- Bottom corner of a desktop printer: joins an inner wall to an outer cover and stands on a rubber foot.
- Datum: centre of the corner's 46 mm outside radius, halfway along the cap; x outward, y toward the machine's middle, z up.
- Inner wall: flat face at x = -40, M4 bolts at y 29 and -4, z -9.
- Outer cover: 6 thick, starts at z = 0 with its outside at x = 46; M3 screw into the cap at y 0, z 13.
- Foot: 20 mm disc stuck on the underside, z = -46, at x = -19, y = 0.
- The machine's end is at y = -46; the cap should close the corner there.
- Worst load: 100 N up through the foot, when the machine rocks on two feet.
- Indoors, handled when the machine is lifted.
- Needed: 600 a year.

The foot pushes up 21 mm outside the wall, so the cap is a bracket first and a cover second. I print it in ABS, standing on its end wall. The profile then lies within the layers, and bending pulls along the strands instead of parting them.

A 5 mm flange lies on the inner wall and a 6 mm floor runs out to the bend. The 100 N acts 18.5 mm from the flange's middle. Over 92 mm of length, less the two bolt holes, that gives about 5 MPa if the section were solid. A slope fills the corner between flange and floor.

The bend is 6 mm thick. A lip rises 24 mm behind the cover, set back by the cover's thickness, with a 4 mm hole for an M3 insert. A 5 mm wall closes the lower part of the end. It carries two round bosses, the larger one with a bore and a shallow ring groove.

The model, in CadQuery:

```python
"""Lower cap A."""

import math

import cadquery as cq

HALF_DEPTH, HEIGHT, FOOT_H = 220, 455, 3
PANEL = 6
WALL = 9
WALL_IN = 208
WALL_OUT = WALL_IN + WALL
CAP_X = 257
CAP_R = 46
CAP_L = 92
CAP_LIP = 24
CAP_SCREW_IN = 13
CAP_Y = HALF_DEPTH - CAP_L / 2
SIDE_Z = (FOOT_H + CAP_R, HEIGHT - CAP_R)
CAP_BOSS = (18, -18)
CAP_STUD = (-15, -26)
CAP_BOLT_Y = (145, 178)
CAP_BOLT_Z = 40
CAP_FLANGE = 5
M4_CLEAR = 4.5


def across_y(y):
    """Workplane with x and z as its axes."""
    return cq.Workplane("XZ", origin=(0, y, 0))


inner = WALL_OUT - CAP_X
bend_in = CAP_R - PANEL
lip_in = CAP_R - 2 * PANEL
end_r = CAP_R - 2
diag = math.sqrt(0.5)

# The quarter round, with the lip that the outer wall lies on, and the bolt flange.
cap = (
    across_y(CAP_L / 2)
    .moveTo(inner, -CAP_R)
    .lineTo(0, -CAP_R)
    .threePointArc((CAP_R * diag, -CAP_R * diag), (CAP_R, 0))
    .lineTo(bend_in, 0)
    .lineTo(bend_in, CAP_LIP)
    .lineTo(lip_in, CAP_LIP)
    .lineTo(lip_in, -math.sqrt(bend_in**2 - lip_in**2))
    .threePointArc((bend_in * diag, -bend_in * diag), (0, -bend_in))
    .lineTo(inner + 14, PANEL - CAP_R)
    .lineTo(inner + CAP_FLANGE, -32)
    .lineTo(inner + CAP_FLANGE, 6)
    .lineTo(inner, 6)
    .close()
    .extrude(CAP_L)
)

end = (
    across_y(-CAP_L / 2)
    .moveTo(inner + 2, -22)
    .lineTo(-8, -22)
    .lineTo(10, -2)
    .lineTo(math.sqrt(end_r**2 - 2**2), -2)
    .threePointArc((end_r * diag, -end_r * diag), (0, -end_r))
    .lineTo(inner + 2, -end_r)
    .close()
    .extrude(-5)
)
cap = cap.union(end)

for d, place in ((34, CAP_BOSS), (18, CAP_STUD)):
    cap = cap.union(across_y(-CAP_L / 2).center(*place).circle(d / 2).extrude(-11))
cap = cap.cut(across_y(-CAP_L / 2).center(*CAP_BOSS).circle(14 / 2).extrude(-11))
cap = cap.cut(across_y(-CAP_L / 2).center(*CAP_BOSS).circle(28 / 2).circle(24 / 2).extrude(-1.2))

bolts = (
    cq.Workplane("YZ", origin=(inner, 0, 0))
    .pushPoints([(CAP_Y - y, CAP_BOLT_Z - SIDE_Z[0]) for y in CAP_BOLT_Y])
    .circle(M4_CLEAR / 2)
    .extrude(CAP_FLANGE)
)
screw = cq.Workplane("YZ", origin=(lip_in, 0, CAP_SCREW_IN)).circle(4 / 2).extrude(PANEL)
cap = cap.cut(bolts).cut(screw)

result = cap
```
